A pair of these, 70 mm either side of the middle, holds the touchscreen and the depth camera in a lobby robot's chest. The screen fills a window 148.6 mm high in a 3 mm plastic panel, to whose inside the part may be bonded. Take the window's centre on the panel's outer face as datum; that face slopes 46.5° from the horizontal. The screen is 146 mm high and its back lies 14 mm behind that face, with M4 threads 45 mm below and 50 mm above centre, along the slope. A level plate lies 12 mm below the datum, with a hole for an M4 screw from below, 34.5 mm behind the datum. The plate's front edge is 22.5 mm behind the datum, and the room in front of it is free. The camera's foot has its front face 116 mm behind and 89 mm above, facing forward and 10° down; a 2.9 mm tapping screw comes through it there from behind. Someone may lean on the screen with 150 N, half on each side.

Three things at three angles have to stay in line, so one bracket joins them. It is printed in ABS on its side: the layers then lie in the plane of its outline, and bending does not pull them apart. It is 26 mm wide.

A bar 6 mm thick lies against the screen's back and is bonded to the panel above and below the window. A leg drops from its middle to the plate, so a hand on the screen pushes into the frame and not into the panel. A hand low on the screen can put all 75 N on the lower screw, which then bends the bar by 75 × 47 = 3,525 N mm at the leg. Over 156 mm³ that is 23 MPa without help from the glue, and ABS printed this way bears about 30.

The screen's screws pass 4.5 mm holes from behind. The leg's foot takes a threaded insert in a 5 mm hole, and the upper end forms an ear at the camera's angle, with a 2.3 mm pilot hole.

CAD program (build123d, mm):

```python
"""Screen rail. Bridges the chest's window: it carries the screen and the depth camera, and stands on the level plate.

Drawn at its height and depth in the robot: y runs to the rear and z up from the floor, and the datum lies at y -222.5, z 780.
x is counted from the middle of the rail's own width."""

from math import cos, radians, sin
from build123d import *

UP = (0, 0, 1)
CLEAR = {3: 3.4, 4: 4.5, 5: 5.5, 6: 6.6, 8: 9}  # ISO 273 medium
WALL = 3
BOND = 0.15  # glue line
SCREEN_H = 146
SCREEN_TILT = 46.5
SCREEN_DEEP = 14
SCREEN = Plane((0, -222.5, 780), (1, 0, 0), (0, -sin(radians(SCREEN_TILT)), cos(radians(SCREEN_TILT))))
LENS_UP = 115
CAMERA_DIP = 10
CAMERA_L = 36
SHELF_Z, SHELF_T = 762, 6
SHELF_TOP = SHELF_Z + SHELF_T
RAIL_W = 26
RAIL_FOOT_Y = -188
SCREEN_SCREWS = (-45, 50)
INSERT_D, INSERT_L, PILOT = 5, 8, 2.3


def facing(at, normal):
    """A plane at a point, square to normal, with its x level and its y upward."""
    return Plane(at, Vector(UP).cross(normal), normal)


def dipped(at, angle):
    """A plane that faces forward, and down by an angle."""
    return facing(at, Vector(0, -cos(radians(angle)), -sin(radians(angle))))


CAMERA = dipped(SCREEN.from_local_coords((0, LENS_UP + WALL, -WALL)), CAMERA_DIP).offset(-CAMERA_L)


def insert_holes(spots, along):
    return [Solid.make_cylinder(INSERT_D / 2, INSERT_L + 4, Plane(at, z_dir=along).offset(-1)) for at in spots]


def pilots(spots, along, depth=10):
    return [Solid.make_cylinder(PILOT / 2, depth, Plane(at, z_dir=along)) for at in spots]


def side_view(up, deep, plane=SCREEN):
    return tuple(plane.from_local_coords((0, up, -deep)))[1:]

pad, back, edge, ear = WALL + 2 * BOND, SCREEN_DEEP + 6, SCREEN_H / 2 + 1, CAMERA.offset(3)
with BuildPart() as rail:
    with BuildSketch(Plane.YZ) as outline:
        Polygon(*(side_view(*p) for p in ((-edge - 10, back), (LENS_UP, back), (-9, 0, ear), (8, 0, ear), (LENS_UP + 8, pad + 2), (edge + 26, pad + 0.2), (edge, pad),
                                          (edge, SCREEN_DEEP), (-edge, SCREEN_DEEP), (-edge, pad), (-edge - 10, pad + 0.2))), align=None)
        fillet([outline.vertices().sort_by(axis)[end] for axis in (Axis.X, Axis.Y) for end in (0, -1)], 3)
        Polygon((side_view(2, back - 1)[0], SHELF_TOP), (RAIL_FOOT_Y + 9, SHELF_TOP), side_view(38, back - 1), align=None)
    extrude(amount=RAIL_W / 2, both=True)
    with BuildSketch(SCREEN):
        with Locations([(0, up) for up in SCREEN_SCREWS]):
            Circle(CLEAR[4] / 2)
    extrude(amount=-back, mode=Mode.SUBTRACT)
    add(pilots([ear.origin], ear.z_dir), mode=Mode.SUBTRACT)
    add(insert_holes([(0, RAIL_FOOT_Y, SHELF_TOP)], UP), mode=Mode.SUBTRACT)

result = rail.part
```
